- Needed: 10,000 a year of the stiff core for the head of a 100 mm rubber suction cup.
- Measure from the centre of its lower face, where four M5 screw heads, 8.5 mm across, bear on a 40 mm circle.
- The adapter's flat face is 70 mm across and stands 6.5 mm higher. The rubber between is the gasket and should be at least 2.5 mm thick.
- A raised sealing ring bears on this rubber between diameters of 53.8 and 56.2 mm; there must be no gap in the support beneath it.
- A 10 mm air port with a rubber lining passes through the middle. Round it, the upper face stays uncovered out to 20.5 mm and meets the air drawn through the port.
- The head is 81.5 mm across and encloses the rim.
- Up to 471 N pulls down at the head's rim.
- Rubber and core must remain locked together if the bond ages.

The pull acts 20.75 mm outside the screw circle, so bending has to be checked. The four screw holes and four locking holes leave about 80 mm of steel on that circle. At 3.42 mm thick, 6 × 471 × 20.75 / (80 × 3.42²) gives 63 N/mm², under half the 140 at which DC01 may begin to yield. The gasket above is then 3.08 mm.

The disc is stamped from strip, tumbled and zinc plated, which protects the ring of steel left bare round the port.

It is 79 mm across, so the head is held flat nearly to its edge with at least 1.25 mm of rubber outside. A 14 mm bore leaves 2 mm for the port's lining. The screw holes are 5.5 mm. The 6 mm locking holes sit midway between them and reach only to a diameter of 46 mm, clear of the sealing ring.

CAD program (CadQuery, mm):

```python
"""Plate 100."""

import cadquery as cq

SIZES = (40, 50, 63, 80, 100, 125, 150)  # nominal sealing diameters


def by_size(*values):
    return dict(zip(SIZES, values, strict=True))


def mount(
    port_d,
    recess_d,
    lining,  # rubber between the port and the plate's bore
    holes,
    hole_d,  # in the rubber
    clearance_d,  # in the plate, to ISO 273 medium
    circle_d,
    counterbore_d,
    seat,  # top face to the screw heads' seat
):
    """The face that is screwed to the gripper's adapter."""
    return dict(
        port_d=port_d,
        recess_d=recess_d,
        lining=lining,
        holes=holes,
        hole_d=hole_d,
        clearance_d=clearance_d,
        circle_d=circle_d,
        counterbore_d=counterbore_d,
        seat=seat,
    )


MOUNT_M3 = mount(port_d=6, recess_d=11, lining=1, holes=3, hole_d=4, clearance_d=3.4, circle_d=18, counterbore_d=6.5, seat=3.5)
MOUNT_M4 = mount(port_d=8, recess_d=15, lining=1.5, holes=4, hole_d=5, clearance_d=4.5, circle_d=34, counterbore_d=8, seat=4.5)
MOUNT_M5 = mount(port_d=10, recess_d=20.5, lining=2, holes=4, hole_d=6, clearance_d=5.5, circle_d=40, counterbore_d=9.5, seat=6.5)
MOUNT_63 = MOUNT_M4 | dict(hole_d=4.5)  # the same face, with plain M4 clearance holes
MOUNT_150 = MOUNT_M5 | dict(port_d=11, recess_d=21, hole_d=8, clearance_d=6.6, counterbore_d=12, seat=7)
MOUNT = by_size(MOUNT_M3, MOUNT_M3, MOUNT_63, MOUNT_M4, MOUNT_M5, MOUNT_M5, MOUNT_150)
PLATE_D = by_size(28, 37, 48.5, 60, 79, 104, 108.5)
PLATE_T = by_size(1.9, 1.9, 2.28, 2.28, 3.42, 3.42, 4.76)  # stock gauges
KEYS = by_size(3, 3, 4, 4, 4, 12, 12)
KEY_D = by_size(3, 3, 5, 5, 6, 5, 6)
KEY_CIRCLE = by_size(18, 18, 34, 34, 40, 84, 84)
HOLE_ANGLE = by_size(60, -10, 60, 43, 0, 27, 60)  # the first screw hole, in degrees from the X axis


def screw_places(size):
    return MOUNT[size]["circle_d"] / 2, HOLE_ANGLE[size], 360, MOUNT[size]["holes"]


def key_places(size):
    return KEY_CIRCLE[size] / 2, HOLE_ANGLE[size] + 180 / KEYS[size], 360, KEYS[size]


def plate_bore(size):
    return MOUNT[size]["port_d"] + 2 * MOUNT[size]["lining"]


size = 100

disc = (
    cq.Workplane("XY")
    .circle(PLATE_D[size] / 2)
    .circle(plate_bore(size) / 2)
    .polarArray(*screw_places(size))
    .circle(MOUNT[size]["clearance_d"] / 2)
    .polarArray(*key_places(size))
    .circle(KEY_D[size] / 2)
    .extrude(PLATE_T[size])
)

result = disc
```
